One part must hold a joint's motor and tie it to the arm. Heights run forward from the link's face.

- Link: four M5 on an 86 mm circle from 45°; 7 mm sleeves enter 1.8 mm at 45 and 225°.
- Motor stator: bonded, 38 mm bore, height 15.5 to 23.5.
- Bearing 20 × 32 × 7 at 12.5 to 19.5, kept by a 32 mm bore circlip.
- Housing: bore 99.9 mm, with six crush ribs that close it to 98.92 mm; five ribs at 0, 60, 180, 250 and 290°, 1.9 wide at height 16 and 1.56 at their ends, at 12.8; six M3 screws on an 89 mm circle from 30°, their sleeves ending at 16.
- Cover: M3 at radius 43, height 3.2, at -10, 70, 103 and 190°.
- Circuit board: M3 at (±18, -38) and (±29, 14), height 8.2. Live pins near (0, -40) reach 9.8.
- Leads pass at (0, -32), 13.5 × 4, and at radius 46, 120°, 11 wide.

It carries 20 N m of torque, 15 N m of tilting and about 10 W of heat. Yearly: 3,000.

So many posts on one plate, at 3,000 a year, call for a die casting, and A380 also conducts the heat. Only the working faces are machined: post ends with their threads and counterbores, rim, bearing seat with its circlip groove, and stator seat. The stator seat and the rim are located on the bearing seat, so motor and bearing run true.

The plate is 2.5 mm thick. Four posts 10 mm across lead heat and torque to the link. With the M5 thread out, each leaves 59 mm² over 10 mm, so the four drop about 0.44 K/W, or 4 to 5 K at 10 W. Two have counterbores for the sleeves.

The bearing reaches 4 mm into the stator's seat, which saves length. The rim, 99 mm across, centres the housing, and its notches have drafted flanks for the five ribs. Opposite the live pins a relief 1.5 mm deep leaves 1.7 mm of air; the plate rises there to keep 1.8 mm of metal.

The model, in CadQuery:

```python
"""Stator carrier. The link's face lies at z = 6."""

import math
import cadquery as cq

OUTER_R = 52.5
REAR_Z = 7  # cover's rear face
CAST_DRAFT = 3
LEAD_IN = 0.4
ROOT_R = 0.5  # at the relief's floor
M3 = 3
M5 = 5
TIE_SCREWS, TIE_R, TIE_START = 6, 44.5, 30  # to the housing
SLEEVE = (3.2, 4, 15)
EAR_T = 2.5
DECK_Z = 34.5
COLUMN_D, RIB_T = 7.2, 1.9
COLUMN_Z = DECK_Z + EAR_T - SLEEVE[2]
KEY_RIBS = (0, 60, 180, 250, 290)
FIT_PLAY = 0.05  # a side, at the housing's five ribs
REAR_BEARING, REAR_BEARING_Z = (20, 32, 7, 23.8), 18.5  # 6804, fixed
BORE_CLIP = dict(groove=33.7, t=1.2, back=3.2, hole=1.5, gap=6.6)  # inverted ring JV 32 x 1.2, in the groove of DIN 472
CLIP_PLAY = 0.1
BORE_CLIP_Z = REAR_BEARING_Z + REAR_BEARING[2]
STATOR_BORE_R = 19
STACK = 8
STATOR_Z = 21.5
GLUE = 0.02  # a side, in bonded seats
PLATE_Z, PLATE_T = 16, 2.5
CARRIER_R, RIM_BORE_R, RIM_Z = 49.5, 47.3, 21.5
BOSS_R, BEARING_LIP_R = 20.9, 14.5
MOUNTS, MOUNT_R, MOUNT_START, MOUNT_D, MOUNT_PROUD = 4, 43, 45, 10, 1  # M5 on an 86 circle
DOWELS, DOWEL_D, DOWEL_DEPTH = (45, 225), 7, 2  # two posts take the link's centring sleeves, 7 h7 for M5
COVER_POSTS, COVER_POST_R, POST_D = (-10, 70, 103, 190), 43, 6.5
RELIEF, RELIEF_Y, RELIEF_DEPTH, RELIEF_FLOOR = (24, 11.5), -41, 1.5, 1.8  # keeps the plate 1.7 off the board's live pins
COVER_T = 2.2
BOARD_Z = 14.2
BOARD_SCREWS = [(side * x, y) for x, y in ((18, -38), (29, 14)) for side in (-1, 1)]
LEAD_SLOT_Y = -32
LEAD_WAY = (13.5, 4)
SENSOR_ANGLE = 120  # where the encoder's lead passes
LEAD_NOTCH_R, LEAD_NOTCH_W = 43, 11  # for the encoder's lead


def lean(height, angle):
    return height * math.tan(math.radians(angle))


def polar(radius, angle):
    return radius * math.cos(math.radians(angle)), radius * math.sin(math.radians(angle))


def spokes(radius, angles):
    """Places on a circle."""
    return [polar(radius, angle) for angle in angles]


def level(z):
    return cq.Workplane("XY", origin=(0, 0, z))


def rounded(length, width, radius):
    return cq.Sketch().rect(length, width).vertices().fillet(radius).reset()


def revolved(*corners):
    """Half section, revolved: corners (r, z), or (r, z, radius) where rounded."""
    half = cq.Sketch().polygon([corner[:2] for corner in corners + corners[:1]])
    for r, z, radius in (corner for corner in corners if len(corner) == 3):
        half = half.reset().vertices(cq.selectors.NearestToPointSelector((r, z, 0))).fillet(radius)
    return cq.Workplane("XZ").placeSketch(half.reset()).revolve(360, (0, 0, 0), (0, 1, 0))


def tie_angles():
    return [TIE_START + 360 / TIE_SCREWS * k for k in range(TIE_SCREWS)]


def carrier_notches():
    """In the rim, for the housing's five ribs."""
    length = CARRIER_R - RIM_BORE_R + 3
    width = RIB_T + 2 * (FIT_PLAY - lean(COLUMN_Z - PLATE_Z - PLATE_T, CAST_DRAFT))
    notch = (
        level(PLATE_Z + PLATE_T)
        .center(RIM_BORE_R - 1.5 + length / 2, 0)
        .rect(length, width)
        .extrude(RIM_Z - PLATE_Z - PLATE_T, taper=-CAST_DRAFT)
    )
    return notch.newObject([notch.rotate((0, 0, 0), (0, 0, 1), angle).val() for angle in KEY_RIBS])


def lead_ways():
    """Through the carrier's plate, for the motor's and the encoder's leads with their plugs."""
    slot = (
        level(PLATE_Z)
        .center(0, LEAD_SLOT_Y)
        .placeSketch(rounded(*LEAD_WAY, 1.5))
        .extrude(RIM_Z - PLATE_Z, taper=-CAST_DRAFT)
    )
    notch = (
        level(PLATE_Z)
        .center((OUTER_R + LEAD_NOTCH_R) / 2, 0)
        .placeSketch(rounded(OUTER_R - LEAD_NOTCH_R, LEAD_NOTCH_W, 1.5))
        .extrude(RIM_Z - PLATE_Z, taper=-CAST_DRAFT)
        .rotate((0, 0, 0), (0, 0, 1), SENSOR_ANGLE)
    )
    return slot.union(notch)


def tail_relief():
    """In the plate's back, opposite the board's live pins."""
    return (
        level(PLATE_Z)
        .center(0, RELIEF_Y)
        .placeSketch(rounded(*RELIEF, 2.5))
        .extrude(RELIEF_DEPTH, taper=2 * CAST_DRAFT)
        .faces(">Z").edges().fillet(ROOT_R)
    )


top, seat, boss_z = PLATE_Z + PLATE_T, REAR_BEARING[1] / 2, STATOR_Z + STACK
groove, groove_z, stator = BORE_CLIP["groove"] / 2, BORE_CLIP_Z + BORE_CLIP["t"] + CLIP_PLAY, STATOR_BORE_R - GLUE
mount_angles = [MOUNT_START + 360 / MOUNTS * k for k in range(MOUNTS)]
posts = [(spokes(MOUNT_R, mount_angles), MOUNT_D, REAR_Z - MOUNT_PROUD, M5),
         (spokes(COVER_POST_R, COVER_POSTS), POST_D, REAR_Z + COVER_T, M3), (BOARD_SCREWS, POST_D, BOARD_Z, M3)]
foot = COLUMN_D / 2 + lean(COLUMN_Z - top, 5)
tie_boss = revolved((0, -1), (foot + 0.5, -1), (foot + 0.5, -0.1), (foot, 0.2, 0.6), (COLUMN_D / 2, COLUMN_Z - top), (0, COLUMN_Z - top))

carrier = revolved(
    (BEARING_LIP_R, PLATE_Z), (CARRIER_R, PLATE_Z), (CARRIER_R, RIM_Z - LEAD_IN), (CARRIER_R - LEAD_IN, RIM_Z),
    (RIM_BORE_R + lean(RIM_Z - top, 5), RIM_Z), (RIM_BORE_R, top, 0.8), (BOSS_R + lean(STATOR_Z - top, CAST_DRAFT), top, 1), (BOSS_R, STATOR_Z),
    (stator, STATOR_Z), (stator, boss_z - LEAD_IN), (stator - LEAD_IN, boss_z), (seat + LEAD_IN, boss_z), (seat, boss_z - LEAD_IN),
    (seat, groove_z), (groove, groove_z), (groove, BORE_CLIP_Z), (seat, BORE_CLIP_Z), (seat, REAR_BEARING_Z), (BEARING_LIP_R, REAR_BEARING_Z))

# the plate rises over the relief
rise = (
    cq.Sketch()
    .push([(0, RELIEF_Y)])
    .rect(RELIEF[0] + 4, RELIEF[1] + 4)
    .reset()
    .vertices()
    .fillet(4.5)
    .reset()
    .circle(CARRIER_R - 0.3, mode="i")
)
carrier = carrier.union(level(PLATE_Z + RELIEF_DEPTH).placeSketch(rise).extrude(RELIEF_FLOOR, taper=30))
carrier = carrier.cut(carrier_notches())
for x, y in spokes(TIE_R, tie_angles()):
    carrier = carrier.union(tie_boss.translate((x, y, top)))

for places, across, end, thread in posts:  # to the link, the cover and the board
    carrier = carrier.union(level(end).pushPoints(places).circle(across / 2).extrude(PLATE_Z - end, taper=-2))
    carrier = carrier.cut(level(end).pushPoints(places).circle(thread / 2).extrude(top - end))
carrier = (
    carrier.edges("%CIRCLE")
    .filter(lambda edge: abs(edge.Center().z - PLATE_Z) < 1e-4 and edge.radius() < MOUNT_D)
    .fillet(0.8)
)

carrier = carrier.cut(
    level(REAR_Z - MOUNT_PROUD).pushPoints(spokes(MOUNT_R, DOWELS)).circle(DOWEL_D / 2).extrude(DOWEL_DEPTH)
)
carrier = carrier.cut(level(0).pushPoints(spokes(TIE_R, tie_angles())).circle(M3 / 2).extrude(boss_z))
carrier = carrier.cut(lead_ways()).cut(tail_relief())

result = carrier
```
